This piston takes a closing spring's force down to a valve's push rod, and lifts against it when 4.1 to 6.2 bar of air arrives, a million times a year at up to 150 °C. Taking the top of that 4.9 mm rod as z = 0 with the valve shut, the piston stands on it unfastened, in a 24 mm cylinder, with a fixed wall 0.4 mm below. The cap above has a flat boss, 13.3 mm across, at z = 7.1, which must stop the piston after 0.45 mm of lift; a 5 mm bore in the boss, up to z = 14.2, brings the air, which must pass down to the rod's 1.6 mm hole without reaching the spring. A slot across the rod's top, 1 mm wide and 1.2 mm deep, lets the air out under the piston. At 4.1 bar that air lifts with only about 179 N, but the rod has a piston of its own, lower down, and pushes up with about 170 N more. The spring is 19.4 mm outside, of 2.8 mm wire, seats in the cap at z = 15.6 and gives up to 265 N at 14.3 mm long. Make 3,000 a year.

The spring's length settles the main height: 15.6 - 14.3 puts its lower seat at z = 1.3. The piston is therefore a shallow cup with a 1.3 mm floor, turned from 6061-T6 and hard anodised.

The cup is 19.7 mm wide to centre the spring. The disc is 23.8 mm across and 4 mm high, and its O-ring groove leaves 0.8 mm of metal outside the cup. With the valve shut, the spring bends the floor about the hub: 265 N on a 2.8 mm arm, shared round an 11 mm circle, gives about 76 MPa.

The 11 mm hub ends at z = 6.65, exactly 0.45 mm under the boss, so it is the upper stop. A 4.9 mm rod goes on to 11.5 with an O-ring at z = 9, which keeps air out of the spring's room. A 1.6 mm hole runs right through to feed the rod below.

The model, in OpenSCAD:

```openscad
// Upper piston.

$fn = 96;

EDGE = 0.2;
STROKE = 0.45;
HOUSING_Z = 47.8;
BORE = 24;
ROD_BORE = 5;
PISTON_D = BORE - 0.2;
ROD_D = ROD_BORE - 0.1;
PISTON_GROOVE = 21.35;
ROD_GROOVE = 3.3;
BIG_GROOVE_W = 2;
ROD_GROOVE_W = 1.4;
HOUSING_STEP = 10.2;
PARTITION_Z = HOUSING_Z + HOUSING_STEP;
PARTITION_H = 4.9;
RIM_T = 1.4;
CAP_Z = PARTITION_Z + RIM_T;
CYLINDER_H = 11;
PISTON_H = 4;
UPPER_GAP = 0.4;
AIR_D = 1.6;
UPPER_Z = PARTITION_Z + PARTITION_H + UPPER_GAP;
TOP_ROD_L = 11.5;
TOP_RING = 9;
CUP_D = 19.7;
CUP_FLOOR = 1.3;
HUB_D = 11;
HUB_H = CAP_Z + CYLINDER_H - STROKE - UPPER_Z;
eps = 0.01;

// Half section of a groove between two diameters and two heights.
module groove(inner, outer, low, high) {
    translate([inner / 2, low])
        square([(outer - inner) / 2, high - low]);
}

module ring_groove(d, width, z) {
    groove(d, BORE, z - width / 2, z + width / 2);
}

// Half section of the piston, hub and rod, with chamfered edges.
module body() {
    polygon([
        for (p = [
            [AIR_D, 0],
            [PISTON_D - 2 * EDGE, 0],
            [PISTON_D, EDGE],
            [PISTON_D, PISTON_H - EDGE],
            [PISTON_D - 2 * EDGE, PISTON_H],
            [HUB_D, PISTON_H],
            [HUB_D, HUB_H - EDGE],
            [HUB_D - 2 * EDGE, HUB_H],
            [ROD_D, HUB_H],
            [ROD_D, TOP_ROD_L - EDGE],
            [ROD_D - 2 * EDGE, TOP_ROD_L],
            [AIR_D, TOP_ROD_L]
        ]) [p[0] / 2, p[1]]
    ]);
}

rotate_extrude()
    difference() {
        body();
        ring_groove(PISTON_GROOVE, BIG_GROOVE_W, PISTON_H / 2);
        ring_groove(ROD_GROOVE, ROD_GROOVE_W, TOP_RING);
        groove(HUB_D, CUP_D, CUP_FLOOR, PISTON_H + eps);  // spring cup
    }
```
